Two slides of a winding machine are driven by ball screws that turn at up to 3,000 rpm, and we need a support for the free end of each screw, 200 a year in all. The screw's axis lies 32 mm above a flat steel seat, which has an M5 thread 20 mm to either side of it; the screw's end carries a 10 × 26 × 8 mm ball bearing, kept on by a circlip, and stops 11 mm past the bearing's inner face. Both threads in the seat lie 7.5 mm past that same face. The fixed bearing at the far end takes all the thrust, but up to 320 mm of thread must be free to grow with heat, and moving parts pass 55 mm above the seat and 29 mm to either side of the axis.

This support has to hold the screw sideways and leave it free lengthwise. The 26 mm bore therefore runs straight through without a shoulder, and the bearing's outer ring can slide in it if it has play. An anodic layer of 0.01 mm, half of which grows outward, would narrow a bore of exactly the ring's nominal size by 0.01 mm, and the ring could jam. The bore is made to H7, 26.000 to 26.021 mm, measured after anodising, so it never comes out smaller than the largest ring, 26.000 mm. It is drawn at the middle, 26.01 mm. For a rise of 20 K the screw grows 320 × 0.000012 × 20 = 0.08 mm.

With no thrust to carry, 6061 is enough. The block is milled and bored, drilled from above, and anodised.

It is 54 mm wide and 50 mm high, which leaves 2 mm at each side and 5 mm above for what passes. At 15 mm thick it covers the screw's end by 4 mm.

Two M5 screws go down through the full height, so they can be reached from above. Their heads sink 10 mm. The holes stand 20 mm from the axis, which leaves 4.25 mm of wall between each hole and the bearing's bore.

The part in CadQuery (millimetres):

```python
"""End block. The origin is on the screw's axis, level with the bearing's inner face; y points up, with the seat at y = -32, and z toward the screw's end."""

import cadquery as cq

BOTH = (-1, 1)
SCREW_HEIGHT = 32
CLEAR = {3: 3.4, 4: 4.5, 5: 5.5, 6: 6.6, 8: 9, 10: 11, 12: 13.5}
COUNTERBORE = {3: 6.5, 4: 8, 5: 9.5, 6: 11, 8: 14, 10: 18, 12: 20}

END_BLOCK_HOLES = [(7.5, s * 20) for s in BOTH]  # (z, x) on the top face


def make_end_block():
    return (
        cq.Workplane("XY")
        .moveTo(0, (18 - SCREW_HEIGHT) / 2)
        .rect(54, 18 + SCREW_HEIGHT)
        .moveTo(0, 0)
        .circle(26.01 / 2)  # housing seat 6000, floating: H7, 26.000 to 26.021 after anodising
        .extrude(15)
        .copyWorkplane(cq.Workplane("ZX", origin=(0, 18, 0)))
        .pushPoints(END_BLOCK_HOLES)
        .cboreHole(CLEAR[5], COUNTERBORE[5], 10)
    )


result = make_end_block()
```
